When current fails, a sprung steel pin rises beside a robot motor's shaft and must catch this part, which then slips on the shaft at 2.3 N m. The pin is 5.96 mm in diameter, its centre 24.3 mm from the shaft's axis, and it needs 2.1 ms to rise through this part's thickness. Above the end shield's face its tip stands at 0.7 mm when held down and at 2.7 mm when up. A 2 mm push rod stands over the pin on the same centre, and the part must pass it freely. The shaft is 23.99 mm in diameter and turns at up to 4,460 rpm. Friction washers 30 mm across clamp the part from both sides, its lower face 1.25 mm above the shield. We use 9,000 a year.

Time decides the number of arms. At 4,460 rpm one of four arms passes every 3.4 ms. Arm and pin together block about 1 ms of that, so a gap of 2.4 ms remains for a pin that needs 2.1 ms. Five arms would leave only 1.7 ms.

The tips reach a radius of 22.8 mm. They overlap the pin by 1.5 mm and clear the push rod by over 0.4 mm. At 1.5 mm thick, the star lies 0.55 mm above the lowered pin, and the raised pin covers nearly all of its edge.

The slip torque puts 2.3 N m / 22 mm = 105 N on an arm. Each is 5 mm wide, which keeps bending at its root near 100 MPa while the star slips. The first blow is far harder. At 4,460 rpm the star alone carries 0.16 J. If arm, pin and contact together yield about 0.1 mm per 1,000 N, the force peaks near √(2 × 160 N mm × 10,000 N/mm) = 1,800 N, or 1,700 MPa at the root. Hardened C45 yields at about 1,200 MPa, so a stop from full speed can bend an arm. As drawn, the arms are too weak for it. They must widen from 5 mm at a radius of 21 mm to 9 mm at their root, at 16 mm. The pin reaches in only to 21.3 mm, so the time gap stays. The star then carries 0.19 J and strikes with about 2,000 N, but the root bears 2,000 N × 6 mm / 20 mm³ = 600 MPa, half the yield point. Repeated stops from that speed must show that the arms last before the blanking tool is made. The hub extends beyond the 30 mm washers all round, and the 24.2 mm bore turns freely on the shaft.

C45 is blanked from sheet, then hardened and tempered to about 45 HRC, so that blows from the pin don't dent the arms. Left fully hard, they could crack.

The part in CadQuery (millimetres):

```python
"""Large brake star."""

import math
import cadquery as cq

shaft_d = 25
STAR_T = 1.5
STAR_ARMS = 4

star_r = shaft_d / 2 + 10.5
end_d = shaft_d - 1
star_bore = end_d + 0.2


def polar(r, angle):
    return r * math.cos(math.radians(angle)), r * math.sin(math.radians(angle))


def star_outline():
    """Corners (x, y): four arms on an eight-sided hub."""
    arm, root, tip = 2.5, star_r - 7, star_r - 0.2
    quarter = [(root, -arm), (tip, -arm), (tip, arm), (root, arm), polar(root + 1.5, 45)]
    corners = []
    for k in range(STAR_ARMS):
        c, s = polar(1, 360 * k / STAR_ARMS)
        corners += [(x * c - y * s, x * s + y * c) for x, y in quarter]
    return corners


def on_hub(edge):
    """The hub's own corners lie on the diagonals, well clear of the arms."""
    center = edge.Center()
    return min(abs(center.x), abs(center.y)) > 5


def make_brake_star():
    """Gripped between two sprung washers: when the brake pin stops it, the rotor slips to rest.
    Drawn with its lower face at z = 0, which is 1.25 above the end shield's face."""
    star = cq.Workplane("XY").polyline(star_outline()).close().extrude(STAR_T)
    star = star.edges("|Z").filter(lambda e: not on_hub(e)).fillet(1)
    star = star.edges("|Z").filter(on_hub).fillet(6)
    bore = cq.Workplane("XY").circle(star_bore / 2).extrude(STAR_T)
    return star.cut(bore)


result = make_brake_star()
```
